- Dark edge strip along the top of a robot's side. It closes the space between the side cover and the deck, and leads away what runs off the deck.
- Datum: the robot's middle at the floor; x to the right as seen from outside, y outward, z up.
- Length: between seams at x = -582 and 500.
- Side cover: inner face at y = 437, top edge at z = 287. The strip is bonded to it through three angled ABS laps, each 350 long, behind the joint: one face of 15 lies on the cover's inside, the other under the strip's slope.
- Deck rim: edge at y = 382.5, underside at z = 308, top at 318. A steel flange carries it from below, out to y = 368 and down to z = 304. Both float on load cells and must stay at least 3 from anything rigid. A soft lip under the rim hangs down at y = 374, to z = 303.
- Steel ledge below: top at z = 300, y = 377 to 410. It is notched at x = ±545 for a drain.
- People lean on the strip with 200 N.
- 800 a year.

The strip has to climb from the cover, pass the deck's edge and end beneath it. I form that as one section in 3 mm ABS: a 45° slope from z = 287, a flat top at 310, then a gutter at 303 that reaches in to y = 371. The soft lip lands on the gutter's floor, 3 from its edge, so liquid stays outside it.

The gutter's wall is about 4 outside the rim and its floor 5 below, and the floor's edge passes the flange by 3.2, so the weighed deck stays free. The floor's underside sits at z = 300, on the steel ledge. A hand's weight thus goes into steel, not only into the bonded joint.

All faces open upward, and the gutter's wall leans by 8°, so the sheet leaves its tool easily. Edges are rounded by 6 outside and 4.5 at the gutter. After forming it is trimmed to 1080.5 long, and a 6 mm drain is drilled at x = -545, over the notch.

The part in build123d (millimetres):

```python
"""Side trim, drawn on the robot's right: outward is -y here. x and z are the brief's."""

from functools import cache
from math import sqrt
from build123d import *

HALF_W = 440
CREASE_Z = 287
TOP_Z = 310
DECK_Z = 318
WALL = 3
EDGE_R = 6
LIP_R = 4.5
SEAM_LONG, SEAM_SHORT, SEAM_GAP = 500, 582, 1.5  # the seams lie at x = SEAM_LONG and x = -SEAM_SHORT
GUTTER_Z, GUTTER_GAP, GUTTER_LIP = 303, 4, (601, 371)  # the trims reach under the deck rim
DRAIN_X, DRAIN_Y, DRAIN_D = 545, 379.5, 6  # the drain lies at -DRAIN_X, -DRAIN_Y, over the ledge's notch
RIM_W = 765


def outline(points, plane=Plane.XY):
    """A closed outline; a third number rounds that corner."""
    with BuildSketch() as sketch:
        Polygon(*[p[:2] for p in points], align=None)
        for p in points:
            if len(p) > 2 and p[2] > 0:
                fillet(sketch.vertices().sort_by_distance((p[0], p[1], 0))[0], p[2])
    face = sketch.sketch.face()
    return plane * (face if face.normal_at().Z > 0 else -face)


def span(x0, x1, y0, y1, r=0, plane=Plane.XY):
    return outline([(x0, y0, r), (x1, y0, r), (x1, y1, r), (x0, y1, r)], plane)


def over_tool(r, t):
    """The radius of an edge (t = 0), or of the tool under it (t = the wall)."""
    return r - 0.8 * t


@cache
def side_trim_body(t):
    y, gutter = -HALF_W + WALL + t * sqrt(2), -RIM_W / 2 - GUTTER_GAP - t
    with BuildPart() as body:
        extrude(outline([(y - 15, CREASE_Z - 15), (-355, CREASE_Z - 15), (-355, GUTTER_Z - t), (gutter + 1.1 + t / 7, GUTTER_Z - t), (gutter + 0.1 + t / 7, TOP_Z - t, over_tool(LIP_R, t)),
                         (y + TOP_Z - t - CREASE_Z, TOP_Z - t, over_tool(EDGE_R, t))],
                        Plane.YZ.offset(-SEAM_SHORT - 15)), SEAM_SHORT + SEAM_LONG + 30)
    return body.part


def side_trim_plan():
    with BuildSketch() as sketch:
        add(span(-SEAM_SHORT + SEAM_GAP / 2, SEAM_LONG - SEAM_GAP / 2, -HALF_W + WALL + 0.1, -GUTTER_LIP[1]))
    return sketch.sketch.face()


def aim(point, z, x=None):
    """A place whose z axis points this way."""
    return Location(Plane(point, x_dir=x or ((0, 1, 0) if z[0] else (1, 0, 0)), z_dir=z))


def at(points, z=0, way=1):
    return [aim((x, y, z), (0, 0, way)) for x, y in points]


def drill(places, d, depth=None):
    with Locations(*places):
        Hole(d / 2, depth)


with BuildPart() as trim:
    add(side_trim_body(0))
    add(side_trim_body(WALL), mode=Mode.SUBTRACT)
    extrude(side_trim_plan(), DECK_Z, mode=Mode.INTERSECT)
    drill(at([(-DRAIN_X, -DRAIN_Y)], GUTTER_Z), DRAIN_D, WALL + 1)

result = trim.part
```
